This bar sweeps a whole layer of cases off a roller bed. It travels crosswise between two endless chains, and a lug on each chain holds one end. The lugs' inner faces are 1,723 mm apart.

The layer is 1,000 mm wide and centred on the bar. Its cases measure 400 × 300 mm, and some meet the bar with their short side. The drive pushes with 1.9 kN rated and 3.4 kN at its peak, for instance when a case jams. On its way the bar passes over plates whose tops lie 28 mm below its axis. It also goes round sprockets at the ends of the loop, and comes back upside down above the next layer. Two shifts a day, dry hall, 12 bars a year.

The bar turns as it follows the chains, so a round section suits it: it has the same strength and the same clearance at every angle, and no edge to cut cartons.

With 28 mm below the axis, a 44.45 mm tube leaves 6 mm. The wall is 4.76 mm, which gives a section modulus of 5,330 mm³. For a centred 1,000 mm load the moment is F ÷ 4 × (1,723 − 500). A jammed case can take the whole peak on its own 300 mm; in mid-span that makes F ÷ 4 × (1,723 − 150):

- rated, 1.9 kN over the layer: 109 MPa
- peak, 3.4 kN on one case: 253 MPa

In S235 the peak would pass the yield point, and a jam could leave the bar bent. S355 gives a margin of 1.4 with the same outside diameter.

The tube is sawn square to 1,723 mm, so each end butts on its lug and can be welded round the full circumference.

CAD program (CadQuery, mm):

```python
"""Pusher bar."""

import cadquery as cq

T3 = 3.04
T8 = 7.94
T10 = 9.53
CHAIN_10B_STAND = 31
LINK_SEAT = 17  # attachment link, ISO 606 10B; seat is measured from the chain's middle
STUB_PLANE = T8 + CHAIN_10B_STAND  # from a gearmotor's flange to the chain or belt that its stub drives
TOWER_Y = 1100
HEAD_BEAM = (170, 220)
PLATE_Y = TOWER_Y - HEAD_BEAM[0]  # outside of the nose plates
PUSHER_Y = PLATE_Y - T3
PUSHER_TUBE = (44.45, 4.76)
PUSHER_CHAIN_Y = PUSHER_Y - STUB_PLANE

d, wall = PUSHER_TUBE

result = (
    cq.Workplane("XY")
    .circle(d / 2)
    .circle(d / 2 - wall)
    .extrude(PUSHER_CHAIN_Y - LINK_SEAT - T10, both=True)
)
```
